Inside a 1:80 model van, two hidden walls keep the body square and hold up the arched roof, on which a finger may press with 10 N, at worst right above one wall. Heights count from the floor's underside: the floor is 1.5 mm thick with a slot of 1.25 x 6.25 mm, and on it lies a steel plate 22.8 mm wide, its top at 4.16 mm, with a window of 3 x 7 mm around the slot. The side linings' inner faces are 11.5 mm from the centre line. The roof's underside is an arc of 32.5 mm radius with its crown at 27.1 mm. The van stays in dry rooms, and 300 walls are needed a year.

Ten newtons on a wall this wide is little, so card will do, laser-cut to outline from 1.0 mm sheet. That thickness enters the 1.25 mm slot with play for glue.

The wall is 23 mm wide and touches both linings, which sets their distance. Its top is cut to the roof's 32.5 mm arc and works as a former for the glued roof. The lower edge stands on the steel plate on both sides of the window, over 15.8 mm in all, so the finger's load goes into steel at 10 / (15.8 x 1.0) = 0.6 MPa.

A tongue 6 mm wide and 4.16 mm long goes down through the window and ends flush with the floor's underside. It has 0.25 mm of play in the floor's slot and 0.5 mm on each side in the window, so the floor places the wall and the plate doesn't fight it.

The part in CadQuery (millimetres):

```python
"""Cross wall."""

import cadquery as cq

SKIN = 0.5
BOARD = 1.0
THICK = 1.5
WIDTH = 26
SIDE_Y = WIDTH / 2
FLOOR_Y = SIDE_Y - 2 * SKIN
FLOOR_Z = 12.3  # underside of the floor
DECK = FLOOR_Z + THICK
CROSS_TAB = 6
BALLAST = (56, 22.8, 2.66)
ROOF_R = 32.5
CROWN = 39.4


def span(x0, x1, y0, y1):
    """A rectangle between its limits."""
    return (
        cq.Workplane("XY")
        .center((x0 + x1) / 2, (y0 + y1) / 2)
        .rect(abs(x1 - x0), abs(y1 - y0))
        .extrude(BOARD)
    )


def arch(radius=ROOF_R):
    """A cut that follows the roof."""
    return cq.Workplane("XY").center(0, CROWN - ROOF_R).circle(radius).extrude(BOARD)


wall = (
    span(SKIN - FLOOR_Y, FLOOR_Y - SKIN, DECK + BALLAST[2], CROWN + 1)
    .intersect(arch())
    .union(span(-CROSS_TAB / 2, CROSS_TAB / 2, FLOOR_Z, DECK + BALLAST[2]))
)

result = wall
```
